The steering axis of a pallet truck is one vertical part. It hangs from the pump body, turns in a fixed block and carries the drive unit at its lower end. Heights are from the floor.

- Pump body: flat underside at 266 mm with a 25 mm bore 8 mm deep, welded on.
- Upper bearing: taper roller, 40 mm bore, from 235.5 to 254.5, with a 0.3 mm sealing disc on top.
- Lower bearing: ball, 40 mm bore, from 200 to 215, fitted from below last. It must be kept from dropping, with its end play adjustable.
- Yoke plate: 36.2 mm hole, from 176 to 186, stopped from rising.
- Cross pin: 12 mm, lengthwise, at 156. The lugs beside it are 37 mm apart, above a plate at 136.
- Loads: 9.2 kN down into the upper bearing; in an emergency stop 2.6 kN lengthwise at floor level.
- 200 a year.

Everything has to go on from below, so the diameters step down toward the floor: a 48 collar, 40 for the bearings, 36 at the end. The collar rests on the upper bearing through the disc and passes on the 9.2 kN at 17 MPa. The step at 186 stops the yoke.

The upper seat is 40.02, for a press fit. The lower is 39.98, so that bearing slides on by hand. A circlip groove, 37.5 across, starts 0.5 mm below it and leaves room for a shim. Just below the step at 186, 2.6 kN × 186 mm gives about 106 MPa in the 36 end.

The 36 end fits between the lugs with 0.5 mm each side and stops 4 mm above the plate, so the drive unit can rock. A short spigot centres the stem for welding. It is turned from S355, which welds well, and the pin's hole is reamed.

CAD program (CadQuery, mm):

```python
"""Stem."""

import cadquery as cq

PLAY = 0.06
BEARING_FIT = 0.02
STEM_D = 40
STEM_END_D = 36
STEM_Z = 140
STEM_BEARINGS = ((200, 15), (235.5, 19))
DISC_T = 0.3
SHIM_T = 0.5
STEM_STEP_Z = 232
COLLAR_D, CIRCLIP = 48, (37.5, 48, 1.75)  # DIN 471: groove, outside, thickness
BASE_Z = (266, 316)
SPIGOT = (25, 8)
ROCK_Z = 156
ROCK_D = STEM_END_D / 3
YOKE_Z = (176, 186)
COLLAR_Z = sum(STEM_BEARINGS[1]) + DISC_T


def groove(d, root, z, width):
    return [(d, z), (root, z), (root, z + width), (d, z + width)]


(spigot, deep), loose, tight, slot = SPIGOT, STEM_D - BEARING_FIT, STEM_D + BEARING_FIT, CIRCLIP[2] + 0.1

profile = [  # (diameter, z)
    (0, STEM_Z),
    (STEM_END_D - 2, STEM_Z),
    (STEM_END_D - PLAY, STEM_Z + 1),
    (STEM_END_D - PLAY, YOKE_Z[1]),
    (loose - 1, YOKE_Z[1]),
    (loose, YOKE_Z[1] + 0.5),
    *groove(loose, CIRCLIP[0], STEM_BEARINGS[0][0] - SHIM_T - slot, slot),
    (loose, STEM_STEP_Z),
    (tight, STEM_STEP_Z),
    (tight, COLLAR_Z),
    (COLLAR_D, COLLAR_Z),
    (COLLAR_D, BASE_Z[0]),
    (spigot - 0.1, BASE_Z[0]),
    (spigot - 0.1, BASE_Z[0] + deep - 1),
    (0, BASE_Z[0] + deep - 1),
]
stem = (
    cq.Workplane("XZ")
    .polyline([(d / 2, z) for d, z in profile])
    .close()
    .revolve(360, (0, 0, 0), (0, 1, 0))
)
rock = cq.Workplane("YZ", origin=(-STEM_D, 0, ROCK_Z)).circle(ROCK_D / 2).extrude(2 * STEM_D)

result = stem.cut(rock)
```
